Closes the lower end of a clamp's air cylinder, stops its piston and brakes it just before. Heights count from the joint with the barrel's foot, which is 60 x 54 mm.

- Barrel: 40 mm bore from 9.3 mm up; below that a 43 mm gallery that supplies and takes the air. An O-ring 44 x 1.5, in a 47.6 mm recess of the foot at the joint, seals the gallery on the block's face. M5 threads at ±22.5, ±19.5, for screws 35 mm long.
- The piston must stop 14 mm up, pushed with 660 N. Below it hangs a spear 22 mm across and 10 long.
- Available: cushion ring 22 x 30 x 7 that seals one way, screw-in orifice M4 x 4, O-ring 36.5 x 2.
- A hexagon key must reach the piston's screw from below; a G1/8 plug shuts that way.
- 6 bar; 100 a year.

I mill the block and its spigot in one from 6061. The spigot rises 14 mm into the bore, so its rim is the piston's stop: 660 N on the ring outside a 37 mm recess is about 5 MPa. The recess, 1 mm deep, lets air get under the whole piston.

A 23.5 mm pocket takes the spear, and the cushion ring sits in a groove in its wall. There are two ways out to the gallery. A 3 mm cross hole below the ring carries the free flow until the spear enters the ring. After that the air left above must pass the M4 orifice, 7 mm up, which slows the piston. The spigot's O-ring lies above both, so they stay on the gallery's side.

The way for the key runs up the middle into the pocket, with the plug's thread at its foot. Notches 3 mm deep at the corners seat the screw heads.

The part in build123d (millimetres):

```python
"""Cushion block. The joint with the barrel's foot lies at z = -188, and the cylinder's axis at x = 28, y = 0."""

import math
from build123d import *

G18 = 9.728  # air port G1/8
CORE = {4: 3.3, 5: 4.2, 6: 5, 8: 6.8, 10: 8.5, G18: 8.8}
CLEAR = {4: 4.5, 5: 5.5, 6: 6.6, 8: 9, 10: 11}
EAST = (1, 0, 0)
BACK = (0, 1, 0)
UP = (0, 0, 1)
DOWN = (0, 0, -1)
BORE = 40
ROD_X = 28
STROKE = 70
PISTON_T = 12
SPEAR_D = 22
CUSHION_D = 23.5
FLOOR_RECESS = 37
CUSHION_RING, CUSHION_LIP = (30, 7), 2.5  # the groove of the cushion ring, and how far it lies under the floor
SPIGOT_SEAL = (36.7, 2.5)
COVER_Y = 27
COVER_SCREWS = [(x, y) for x in (5.5, 60) for y in (-19.5, 19.5)]
FRONT_PISTON = -92
FOOT_TOP = -163
FOOT_L = 60
FOOT_H = 25
BLOCK_H = 29
FOOT_SCREWS = (ROD_X - COVER_SCREWS[0][0], COVER_SCREWS[1][1])
FOOT_NOTCH = 3
FOOT_SEAM, FRONT_FLOOR = FOOT_TOP - FOOT_H, FRONT_PISTON - PISTON_T - STROKE
BLOCK_RING = 2
FEED_D = 3
FEED_Z = -186.2
ORIFICE_Z = -181


def outline(points, plane=Plane.XY):
    """A polygon; a third number rounds that corner."""
    with BuildSketch(plane) as sketch:
        Polygon(*[p[:2] for p in points], align=None)
        for p in points:
            if len(p) == 3:
                fillet(sketch.vertices().sort_by_distance((p[0], p[1], 0))[0], p[2])
    return sketch.sketch


def box_outline(u0, u1, v0, v1, r=0):
    return [(u, v, r) if r else (u, v) for u, v in ((u0, v0), (u1, v0), (u1, v1), (u0, v1))]


def along_z(points, z0, z1, mode=Mode.ADD):
    extrude(outline(points, Plane.XY.offset(min(z0, z1))), abs(z1 - z0), dir=UP, mode=mode)


def aim(point, way, x=None):
    """The place at a point whose z runs along a way."""
    return Plane(point, x_dir=x, z_dir=way).location


def holes(points, way, *steps, point=False, lead=0):
    """Holes into the piece along a way: steps of (diameter, depth); point leaves the drill's cone."""
    top, profile = 0, [(0, 0)]
    for d, depth in steps:
        profile += [(d / 2 + lead, 0), (d / 2, lead)] if lead and not top else [(d / 2, top)]
        profile.append((d / 2, depth))
        top = depth
    profile.append((0, top + point * steps[-1][0] / 2 / math.tan(math.radians(59))))
    drill = Solid.revolve(outline(profile, Plane.XZ).face(), 360, Axis.Z)
    with Locations(*[aim(p, way) for p in points]):
        add(drill, mode=Mode.SUBTRACT)


def corners(x, y, z):
    return [(i * x, j * y, z) for i in (-1, 1) for j in (-1, 1)]


def corner_notches(points, middle, z, depth):
    """Room for screw heads, open to the corners of a block's underside."""
    for x, y in points:
        i, j = math.copysign(1, x - middle), math.copysign(1, y)
        along_z([(x - 5.5 * i, y - 5.5 * j, 5.3), (x + 12 * i, y - 5.5 * j), (x + 12 * i, y + 12 * j), (x - 5.5 * i, y + 12 * j)], z, z + depth, Mode.SUBTRACT)


def ring_groove(z, inside, outside, width):
    """A groove about the piston rod's axis, from z upward."""
    with BuildSketch(Plane.XY.offset(z)) as ring, Locations((ROD_X, 0)):
        Circle(outside / 2)
        Circle(inside / 2, mode=Mode.SUBTRACT)
    extrude(ring.sketch, width, mode=Mode.SUBTRACT)


def key_way(point, depth):
    """Up from a base's underside: the plug's seat and thread, and the way for the key to the piston's screw."""
    holes([point], UP, (16, 4), (G18, 12), (CORE[G18], depth))


def cushion_spigot(foot, top, floor):
    """The spigot that stops the piston, with the recess for the air, the spear's pocket down to a floor, and the cushion ring's groove."""
    with Locations((ROD_X, 0, foot)):
        add(Solid.revolve(outline([(0, 0), (BORE / 2 - 0.04, 0), (BORE / 2 - 0.04, top - foot - 0.3), (BORE / 2 - 0.34, top - foot), (0, top - foot)], Plane.XZ).face(), 360, Axis.Z))
    holes([(ROD_X, 0, top)], DOWN, (FLOOR_RECESS, 1), (CUSHION_D, top - floor))
    ring_groove(top - CUSHION_LIP - CUSHION_RING[1], SPEAR_D, *CUSHION_RING)


def foot_section():
    return box_outline(ROD_X - FOOT_L / 2, ROD_X + FOOT_L / 2, -COVER_Y, COVER_Y)


def foot_screws(z):
    return [(ROD_X + x, y, z) for x, y, _ in corners(*FOOT_SCREWS, 0)]


bottom, (root, width) = FOOT_SEAM - BLOCK_H, SPIGOT_SEAL
with BuildPart() as block:
    along_z(foot_section(), bottom, FOOT_SEAM)
    chamfer(block.faces().sort_by(Axis.Z)[-1].edges(), 0.9)
    cushion_spigot(FOOT_SEAM, FRONT_FLOOR, FOOT_SEAM)
    ring_groove(FRONT_FLOOR - BLOCK_RING - width, root, BORE, width)
    holes([(ROD_X, -BORE / 2, FEED_Z)], BACK, (FEED_D, BORE))
    holes([(ROD_X - BORE / 2, 0, ORIFICE_Z)], EAST, (4, (BORE - CUSHION_D) / 2 - 2))
    key_way((ROD_X, 0, bottom), BLOCK_H)
    corner_notches([p[:2] for p in foot_screws(0)], ROD_X, bottom, FOOT_NOTCH)
    holes(foot_screws(bottom), UP, (CLEAR[5], BLOCK_H))

result = block.part
```
